- Carries a drone's flight controller on four soft mounts, so that rotor vibration doesn't reach its sensors.
- Datum: centre of the controller. Its case is 48 mm along x and 60 mm along y, with its upright corners rounded to 2 mm, weighs 70 g, and has M3 threads in its underside at x ±16, y ±22.
- The rubber mounts are 8 mm across, with M3 threads in their tops, at x ±29, y ±35. They stand on a shelf 8 mm below.
- The controller is screwed on first; then the pair is fixed to the mounts from above, with button heads 5.7 mm across.
- Sheltered inside the aircraft's shell, near power leads.
- One per aircraft, 100 a year.

The mounts stand just outside the controller's case, so a small flat plate can reach all eight screws. They lie diagonally off the case's corners, where a button head clears the case by about 5 mm.

I rout it from 2 mm phenolic laminate. It is an insulator, which suits a place beside power leads, and at this size it is stiff enough for a 70 g unit. Sheet needs no tool at this volume.

The plate is 70 x 82 mm. That puts the middle of each mount's hole 6 mm from the nearest edges, so the 8 mm rubber is fully covered. The corners are rounded to 6 mm about the same holes. All eight holes are 3.4 mm, which takes up small errors in where the soft mounts stand.

CAD program (CadQuery, mm):

```python
"""Avionics deck."""

import cadquery as cq

SIDES = (-1, 1)
M3_CLEAR = 3.4
DECK_T = 2
ISOLATORS = [(a * 29, b * 35) for a in SIDES for b in SIDES]
CONTROLLER_TAPS = [(a * 16, b * 22) for a in SIDES for b in SIDES]

result = (
    cq.Workplane("XY")
    .box(70, 82, DECK_T, centered=(True, True, False))
    .edges("|Z")
    .fillet(6)
    .faces(">Z")
    .workplane(origin=(0, 0, DECK_T))
    .pushPoints(ISOLATORS + CONTROLLER_TAPS)
    .hole(M3_CLEAR)
)
```
